- Spaces 42 arc magnets evenly round the inside of a motor's rotor while they are glued in, and sets their height. It stays in the motor.
- Neighbouring magnets have opposite poles and pull toward each other.
- Datum: the flat rim of the rotor hub, on which the part lies.
- Each magnet spans 6.6° and lies between Ø88 and Ø92. Its lower end must stand 1.75 mm above the rim.
- A steel ring with a Ø92 bore surrounds it all.
- The stator inside is Ø87 and must never be touched.
- 1,260 rpm, warm. One per motor, 1,500 motors a year.

Left alone, the magnets would snap together in pairs before the glue sets. So each one gets a finger on either side: 42 fingers, 3 mm tall, standing on a ring 1.75 mm high that sets the magnets' height. Every gap is 6.72° wide, which leaves 0.12°, or about 0.1 mm, for a magnet to drop in. The fingers need guide only the lower end, so they stop well short of the magnets' 16 mm.

The ring runs from Ø88.2 to Ø91.8. That clears the stator by 0.6 mm and the steel ring by 0.1 mm.

Forty-two equal fingers, each about 1.5 mm wide, come out of one mould at no extra work, and a non-magnetic plastic leaves the field alone. PBT-GF30 stays stiff when warm. Two flats, 90.8 mm apart, take the gates, so their scars don't foul the steel ring.

The model, in build123d:

```python
"""Magnet comb. It lies on the rotor hub's rim; the magnets stand on its ring, each between two fingers."""

from math import cos, dist, radians, sin
from build123d import *

sheets = 46
sheet_t = 0.35
stack_l = sheets * sheet_t
poles = 42
magnet_l = 16
magnet_span = 6.6
comb_d, comb_bore, comb_flats, finger_l, finger_play = 91.8, 88.2, 90.8, 3, 0.12  # play in degrees
rotor_od = 95
rear_bearing_z = 5.8
stack_z = 7.5
stack_middle = stack_z + stack_l / 2
magnet_z = stack_middle - magnet_l / 2
UP = (Align.CENTER, Align.CENTER, Align.MIN)


def polar(r, angle):
    return r * cos(radians(angle)), r * sin(radians(angle))


def lathe_section(outside, inside):
    """Outer and inner contour as (radius, z), rear to front, from corners (diameter, z) or (diameter, z, chamfer)."""
    loop = [(p[0] / 2, p[1], p[2] if len(p) > 2 else 0) for p in outside + inside[::-1]]
    corners = []
    for k, (r, z, size) in enumerate(loop):
        sides = (loop[k - 1][:2], loop[(k + 1) % len(loop)][:2])
        corners.append([(r + (a - r) * size / dist((r, z), (a, b)), z + (b - z) * size / dist((r, z), (a, b))) for a, b in sides] if size else [(r, z)])
    return sum(corners[:len(outside)], []), sum(corners[len(outside):], [])[::-1]


def half_section(section):
    with BuildSketch(Plane.XZ) as sketch:
        Polygon(*section[0], *section[1][::-1], align=None)
    return sketch.sketch


def tube_section(bore, d, length, chamfer=0):
    return lathe_section([(d, 0, chamfer), (d, length, chamfer)], [(bore, 0, chamfer), (bore, length, chamfer)])


comb_t = magnet_z - rear_bearing_z

span = 360 / poles - magnet_span - finger_play
with BuildPart() as comb:
    revolve(half_section(tube_section(comb_bore, comb_d, comb_t + finger_l)), Axis.Z)
    with BuildSketch(Plane.XY.offset(comb_t)):
        with PolarLocations(0, poles, -finger_play / 2):
            Polygon(*[polar(r, a) for r, a in ((comb_bore / 2 - 1, 0), (rotor_od / 2, 0), (rotor_od / 2, 360 / poles - span), (comb_bore / 2 - 1, 360 / poles - span))], align=None)
    extrude(amount=finger_l, mode=Mode.SUBTRACT)
    Box(comb_flats, rotor_od, comb_t + finger_l, align=UP, mode=Mode.INTERSECT)  # two flats keep the gates' scars off the rotor ring

result = comb.part
```
